Under the drive of a helium cold head, a PTFE rod seal, 15 mm outside, sits with its rubber ring in a pocket 20 mm across that is open at the bottom; this part closes the pocket and keeps the seal from following the 11.95 mm rod downward, with no more than 42 N of friction. The pocket opens into a flat face, the datum, at the top of a 40 mm round recess, with three M3 threads on a 31 mm circle. At the top of each stroke a 24 mm eye on the rod comes up to 5 mm below the datum; helium at 0.7 to 2.1 MPa reaches the seal from below and presses it upward, and 300 cold heads are built a year.

Gas pressure holds the seal up, away from this part, so only friction loads it: 42 N over three M3 screws, or 14 N each. A flat disc is enough, laser cut from aluminium 6061-T6 sheet and drilled for the screws.

The eye decides the thickness. It rises to 5 mm below the face, and a 4 mm disc leaves it 1 mm. The screw heads stand lower than that, but on the 31 mm circle they lie outside the 24 mm eye.

The hole for the rod is 12.5 mm. That leaves about 0.3 mm all round, so the aluminium does not touch the ground rod, yet most of the seal's 1.5 mm wall still rests on the disc. The gap also lets helium reach the seal, which it needs in order to be pressed upward.

The outside is 39 mm, 0.5 mm clear of the recess on each side. The screws set the position, through 3.4 mm holes. These let the disc shift by 0.2 mm, which would leave less than 0.1 mm at the rod, and holes slightly out of place could use that up. So the disc is centred with 0.2 mm plastic shim round the rod while the screws are tightened.

The part in CadQuery (millimetres):

```python
"""Gland, drawn upside down: z = 0 is the face that lies on the datum, and z runs down."""

import cadquery as cq

CLEAR = {3: 3.4, 4: 4.5, 5: 5.5, 6: 6.6, 8: 9}
EDGE = 0.5
GLAND_D = 40
GLAND_T = 4
GLAND_PCD = 31
ROD_D = 12

result = (
    cq.Workplane("XY")
    .circle((GLAND_D - 1) / 2)
    .circle((ROD_D + EDGE) / 2)
    .extrude(GLAND_T)
    .cut(
        cq.Workplane("XY")
        .polarArray(GLAND_PCD / 2, 90, 360, 3)
        .circle(CLEAR[3] / 2)
        .extrude(GLAND_T)
    )
)
```
